- Top of the battery bay under a drone's hub. The bay hangs from it, and it clamps the landing legs to the hub.
- Datum: the bay's centre; y forward.
- Side walls: brackets with M4 threads at x ±169.5, y ±42.5, ±127.5, ±212.5, reaching out to x ±177.5. Divider: the same at x 12.75, y 0 and ±170.
- Eight M6 bolts come from above at x ±62, y ±123 and ±167, and can only be turned from there. Freight and batteries pull on them with 2.6 kN in all.
- Battery guides below: M4 at x ±124, y -215, -113, -11.
- Plug mounts above: M4 at (-30, -214), (-30, -198), (81, -231.5), (72.5, -218).
- On top, with M3 screws: radio (±53, 276), its 12 mm whips hanging at (±34, 276); camera (-52 and -12, 345); rangefinder (10 and 50, 345), its 22 mm eye looking down at (30, 345).
- 100 a year.

Everything here meets one level, so a single flat plate does the job, laser-cut from 3 mm sheet. The alloy follows from the eight M6 bolts. Nobody can hold a nut beneath them, so nuts are pressed into 8.7 mm holes from below. That needs sheet soft enough to flow round them: 6061-T6 will, 7075-T6 is too hard. The bolts pull the nuts further into the plate, with about 325 N each.

The main field is 355 × 490 mm and covers the brackets' full width. A tongue, 120 mm wide, runs forward to y = 368 and carries radio, camera and rangefinder ahead of the bay. A 15 mm radius eases each corner where it starts. Holes of 15 and 24 mm let the whips and the eye through.

Two windows of 92 × 205 save mass. They end 16 mm from the nearest nut holes. The M3 holes are tapped in the plate, and the M4 holes are plain.

The model, in CadQuery:

```python
"""Bay roof."""

import math

import cadquery as cq

CORNERS = ((-1, -1), (1, -1), (1, 1), (-1, 1))
CLEAR = {3: 3.4, 4: 4.5, 5: 5.5, 6: 6.6, 8: 9}
PLATE_T = 3
HOOP_Y = 145
SADDLE_X = 62  # four saddles hold the landing legs, each with two of the M6 bolts
SADDLE_PITCH = 44
BAY_X = 156
BAY_Y = 245
BAY_T = 1.5
BRACKET = 20
BRACKET_HOLE = 12
BRACKET_Y = [85 * (k - 2.5) for k in range(6)]
DIVIDER_Y = (-170, 0, 170)
ROOF_X = BAY_X + BAY_T + BRACKET
NOSE_W, NOSE_Y = 120, 368  # the roof's tongue, which carries radio, camera and rangefinder
CLINCH_HOLE = {4: 5.4, 6: 8.7}
PACK_GUIDE_AT = (124, -113)
GUIDE_PITCH = 102
MOUNT_AT = ((-30, -250, 0), (100, -262, 32))  # x, y, turn; the right mount sits 12 further out
MOUNT_SCREWS = (36, 52)
RADIO_AT = (0, 276)
RADIO_SCREWS = 53
WHIP_X = 34
WHIP_D = 12
CAMERA_AT = (-32, 345)
RANGER_AT = (30, 345)
RANGER_EYE = 22
EAR_SCREW = 20


def turned_by(points, angle):
    c, s = math.cos(math.radians(angle)), math.sin(math.radians(angle))
    return [(x * c - y * s, x * s + y * c) for x, y in points]


SADDLES = [(sx * SADDLE_X, sy * HOOP_Y) for sx, sy in CORNERS]
SADDLE_BOLTS = [(x, y + side * SADDLE_PITCH / 2) for x, y in SADDLES for side in (-1, 1)]
MOUNT_HOLES = [(x + u, y + v) for x, y, a in MOUNT_AT for u, v in turned_by([(0, s) for s in MOUNT_SCREWS], a)]
NOSE_SCREWS = [(x + side * reach, y) for (x, y), reach in ((RADIO_AT, RADIO_SCREWS), (CAMERA_AT, EAR_SCREW), (RANGER_AT, EAR_SCREW)) for side in (-1, 1)]  # M3
DIVIDER_HOLES = [(BAY_T / 2 + BRACKET_HOLE, y) for y in DIVIDER_Y]
ROOF_HOLES = [(side * (BAY_X + BAY_T + BRACKET_HOLE), y) for side in (-1, 1) for y in BRACKET_Y] + DIVIDER_HOLES
PACK_GUIDES = [(side * PACK_GUIDE_AT[0], PACK_GUIDE_AT[1]) for side in (-1, 1)]
GUIDE_SCREWS = [(0, k * GUIDE_PITCH) for k in (-1, 0, 1)]  # M4
GUIDE_HOLES = [(x, y + v) for x, y in PACK_GUIDES for _, v in GUIDE_SCREWS]


nose = (
    cq.Workplane("XY")
    .center(0, NOSE_Y / 2)
    .rect(NOSE_W, NOSE_Y)
    .extrude(PLATE_T)
    .edges("|Z")
    .fillet(8)
)
lightening = (
    cq.Workplane("XY")
    .rarray(140, 1, 2, 1)
    .rect(92, 205)
    .extrude(PLATE_T)
    .edges("|Z")
    .fillet(25)
)

plate = (
    cq.Workplane("XY")
    .rect(2 * ROOF_X, 2 * BAY_Y)
    .extrude(PLATE_T)
    .edges("|Z")
    .fillet(6)
    .union(nose)
    .edges("|Z")
    .edges(cq.selectors.BoxSelector((-NOSE_W / 2 - 1, BAY_Y - 1, -1), (NOSE_W / 2 + 1, BAY_Y + 1, PLATE_T + 1)))
    .fillet(15)
    .cut(lightening)
)

plate = (
    plate.faces(">Z")
    .workplane(origin=(0, 0, 0))
    .pushPoints(ROOF_HOLES + MOUNT_HOLES + GUIDE_HOLES)
    .hole(CLEAR[4])
    .pushPoints(SADDLE_BOLTS)
    .hole(CLINCH_HOLE[6])
    .pushPoints(NOSE_SCREWS)
    .hole(3)
    .pushPoints([(RADIO_AT[0] + side * WHIP_X, RADIO_AT[1]) for side in (-1, 1)])
    .hole(WHIP_D + 3)
    .pushPoints([RANGER_AT])
    .hole(RANGER_EYE + 2)
)

result = plate
```
